One slide on a breaker truck must show whether the breaker is open or closed, work two switches and a counter, and lock the truck while closed. Heights are from the rail, depths from its two 8 mm guide screws, 222 and 330 mm high on a side plate: a 16 mm axle 28 mm behind, 133.1 mm high when open, falls 34.3 mm on closing and takes the slide down by a jaw fixed to it; the slide then enters a notch 26 mm wide and 11 mm deep in a bar topping out at 70 mm, through a 19.6 × 5.6 mm slot in sheet at 72 to 75 mm, against 5.4 kN from a forced crank. Open, it presses plungers at 468 mm, 31 mm in front and 21 mm behind; a shelf at 400 to 405 mm starts 5 mm in front, the 30 × 14 mm window is 293 mm high, 109.5 mm in front and 26 mm inboard, and the counter's pin below it, 253.7 mm high, needs 5 mm of push. Beside the side plate the slide must also clear a 30 mm shaft 28 mm behind, 181 mm high, a 22 mm tube 22 mm in front, 300 mm high, a lug 55 to 60 mm in front, 341 to 359 mm high, and a crossbar 49 to 83 mm in front, 238 to 248 mm high; 600 a year.

All these jobs follow one movement of 34.3 mm, so one plate does them. Two slots 8.3 mm wide guide it on the screws. A nose rests on the axle, which lifts the slide as the breaker opens; the jaw welded below the nose pulls it down.

The foot is 18 × 4 mm. Open, it hangs 24 mm above the notched bar; closed, it reaches 10 mm into the notch. A forced crank loads it between bar and sheet, about 7 mm apart: 5,400 × 7 / 216 mm³ = 175 MPa. S355 yields at twice that.

Higher up, the plate steps forward to pass 4 mm in front of the shelf, and its head reaches back over the shelf to the second switch.

A leg runs down in front to the flag, folded inward behind the window. Its two cut-out signs stand 34.3 mm apart, so each stands in the window in turn, and its lower edge presses the counter. Between foot and leg the plate is cut away for the tube and the lug. Closed, the leg ends 0.7 mm above the crossbar.

The blank is laser cut and needs one fold.

The part in build123d (millimetres):

```python
"""Position slide, drawn open. x runs from the truck's middle, with the side plate at 100; y runs backward, with the guide screws at 147;
z is the height above the rail. Its nose and the jaw, a part of its own, straddle the axle, which drives it both ways.
Closed, its foot drops into the notched bar, and its flag presses the counter."""

from math import atan, atan2, cos, degrees, dist, radians, sin
from build123d import *

SHEET = 2
BOLT_T = 4
PIVOT_D = 8
INNER_X = 100
PANEL_Y = 36
POLE_Y = 395
GAP, WIPE = 12, 4
MAIN_SHAFT = (325, 116)
CAM_SHAFT = (175, 181)
ARM_PIN = 16
TRIP_X = 74
ROD_GUIDE_Y = (87, 250)
COIL_SHELF_Z = 400
SLIDE_X = INNER_X - 0.5
SLIDE_W = 18
LOCK_Y = 147
NOTCH = 10
LOCK_GUIDES = (222, 330)
FLAG_X, FLAG_Y, FLAG_Z, FLAG_W, FLAG_EDGE = TRIP_X, PANEL_Y + 8, 293, 30, 10  # the flag: middle of the window in x and z, front face in y, the window's width, and the margin below its middle
FLAG_TOPS, FLAG_LEG, SNAP_Y = (448, 468), (58, 76), 116  # the second top is this slide's; front and back of its leg; the front switch
TRACK_Z = (46, 70)
SIGNAL_Y = 168


def polar(radius, angle, centre=(0, 0)):
    return (centre[0] + radius * cos(radians(angle)), centre[1] + radius * sin(radians(angle)))


def heading(start, end):
    return degrees(atan2(end[1] - start[1], end[0] - start[0]))


FORK_L = POLE_Y - MAIN_SHAFT[0]
MAIN_SWING = 2 * degrees(atan((GAP + WIPE) / 2 / FORK_L))
SHAFT_ARM_L = (MAIN_SHAFT[0] - CAM_SHAFT[0]) / cos(radians(MAIN_SWING / 2))
CAM_ROLLER = polar(SHAFT_ARM_L, 180 - MAIN_SWING / 2, MAIN_SHAFT)
LOCK_TRAVEL = 2 * (CAM_ROLLER[1] - MAIN_SHAFT[1])
CUT = Mode.SUBTRACT
WAYS = {"+x": (1, 0, 0), "-x": (-1, 0, 0), "+y": (0, 1, 0), "-y": (0, -1, 0), "+z": (0, 0, 1), "-z": (0, 0, -1)}


def across(axis, at):
    """The sketch plane square to an axis. Its two coordinates are the other axes, in the order x, y, z."""
    return {"x": Plane.YZ.offset(at), "y": Plane.XZ.offset(-at), "z": Plane.XY.offset(at)}[axis]


def outline(*corners):
    """A face through corners (u, v), or (u, v, radius) where they are rounded."""
    with BuildSketch() as face:
        with BuildLine():
            Polyline(*[corner[:2] for corner in corners], close=True)
        make_face()
        for u, v, radius in (corner for corner in corners if len(corner) == 3 and corner[2]):
            fillet(face.vertices().sort_by_distance((u, v, 0))[0], radius)
    return face.sketch


def grown(span, by):
    return (span[0] - by, span[1] + by)


def discs(diameter, *centres):
    with BuildSketch() as face:
        with Locations(*(centres or [(0, 0)])):
            Circle(diameter / 2)
    return face.sketch


def slot(width, start, end):
    with BuildSketch() as face:
        with Locations(((start[0] + end[0]) / 2, (start[1] + end[1]) / 2)):
            SlotCenterToCenter(dist(start, end), width, rotation=heading(start, end))
    return face.sketch


def folded(*path, t=SHEET, r=None):
    """The section of a folded sheet. The path runs along one face, with the metal on its left."""
    ways, r = [heading(a, b) for a, b in zip(path, path[1:])], r or t
    near, far = [path[0]], [polar(t, ways[0] + 90, path[0])]
    for corner, before, after in zip(path[1:], ways, ways[1:]):
        turn = (after - before + 180) % 360 - 180
        near.append((*corner, r + t if turn > 0 else r))
        far.append((*polar(t / cos(radians(turn / 2)), before + turn / 2 + 90, corner), r if turn > 0 else r + t))
    return outline(*near, path[-1], polar(t, ways[-1] + 90, path[-1]), *far[::-1])


def prism(sketch, axis, start, end, mode=Mode.ADD):
    """Extrudes a sketch along an axis, from start to end."""
    extrude(across(axis, min(start, end)) * sketch, amount=abs(end - start), dir=WAYS["+" + axis], mode=mode)


def slide_web(sketch, mode=Mode.ADD):
    """The flat of the plate, which runs beside the side plate."""
    prism(sketch, "x", SLIDE_X - BOLT_T, SLIDE_X, mode)


def slide_flange(y, reach, heights):
    prism(folded((reach, y), (SLIDE_X, y), (SLIDE_X, y + 25), t=BOLT_T), "z", *heights)


def slide_slots(y, guides, travel):
    for z in guides:
        slide_web(slot(PIVOT_D + 0.3, (y, z), (y, z - travel)), CUT)


def flag_leg(top, knee):
    """Corners of a slide's outline: from its head down to the flag, and back up to the knee."""
    (front, back), foot = FLAG_LEG, FLAG_Z - FLAG_EDGE
    return [(SNAP_Y - 16, top, 10), (front, top - 50, 10), (front, foot), (back, foot, 3), (back, knee, 6)]


def flag_face(drop):
    slide_flange(FLAG_Y, FLAG_X - FLAG_W / 2 - 3, (FLAG_Z - FLAG_EDGE, FLAG_Z + drop + FLAG_EDGE - 1))


def flag_mark(sketch, rise):
    """A sign cut through a flag; it stands in the panel's window when the slide has risen so far."""
    prism(Pos(FLAG_X, FLAG_Z - rise) * sketch, "y", FLAG_Y, FLAG_Y + BOLT_T, CUT)


(front, back), (y, z), tip, top = grown((LOCK_Y, LOCK_Y), SLIDE_W / 2), CAM_ROLLER, TRACK_Z[1] - NOTCH + LOCK_TRAVEL, FLAG_TOPS[1]
nose = z + ARM_PIN / 2
with BuildPart() as slide:
    slide_web(outline((front, tip, 3), (back, tip, 3), (back, nose, 3), (y + 12, nose, 2), (y + 12, nose + 14, 4), (back, nose + 14, 3),
                      (back, COIL_SHELF_Z - 20), (front, COIL_SHELF_Z - 2), (front, top - 18, 4), (SIGNAL_Y + 10, top - 14, 4),
                      (SIGNAL_Y + 10, top, 2), *flag_leg(top, COIL_SHELF_Z + 6), (ROD_GUIDE_Y[0], COIL_SHELF_Z + 6, 6), (front, COIL_SHELF_Z - 48)))
    flag_face(LOCK_TRAVEL)
    slide_slots(LOCK_Y, LOCK_GUIDES, -LOCK_TRAVEL)
    flag_mark(discs(12), 0)
    flag_mark(slot(4, (0, -4), (0, 4)), -LOCK_TRAVEL)

result = slide.part
```
